- Sets the distance between the inner rings of two 608 ball bearings on a gauge spindle, and so takes up their play.
- Datum: the rear face of the front bearing.
- A spacer between the outer rings is 28.0 mm long, with a 19 mm bore.
- The two bearings together have 0.1 mm of end play to remove.
- Shaft seat: 8 mm. The inner rings' faces reach 12.5 mm diameter.
- An M8x1 nut draws rings and spacer together.
- Runs at 600 rpm both ways, with up to 40 N of thrust.
- Ten a year.

Length is the working dimension. With 28.0 mm between the outer rings and 0.1 mm of play to remove, this spacer must be 27.9 mm. Tightening the nut then draws the inner rings together until the balls have no play.

The outside diameter is 11.5 mm, so it bears only on the inner rings and runs well clear of the outer spacer. The bore is 8.2 mm: it slides over the 8 mm seat without having to locate on it.

It is turned, drilled and parted off from 42CrMo4 bar, which resists being crushed by the nut. Grinding to length follows, because parting alone would not hold a difference of 0.1 mm or keep the ends parallel. Skewed ends would tilt the rings.

The model, in CadQuery:

```python
"""Inner spacer."""

import cadquery as cq

BEARING_BORE = 8
SPACER_L = 28
INNER_SPACER_D = 11.5
PRELOAD = 0.1

result = (
    cq.Workplane("XY")
    .circle(INNER_SPACER_D / 2)
    .circle(BEARING_BORE / 2 + 0.1)
    .extrude(SPACER_L - PRELOAD)
)
```
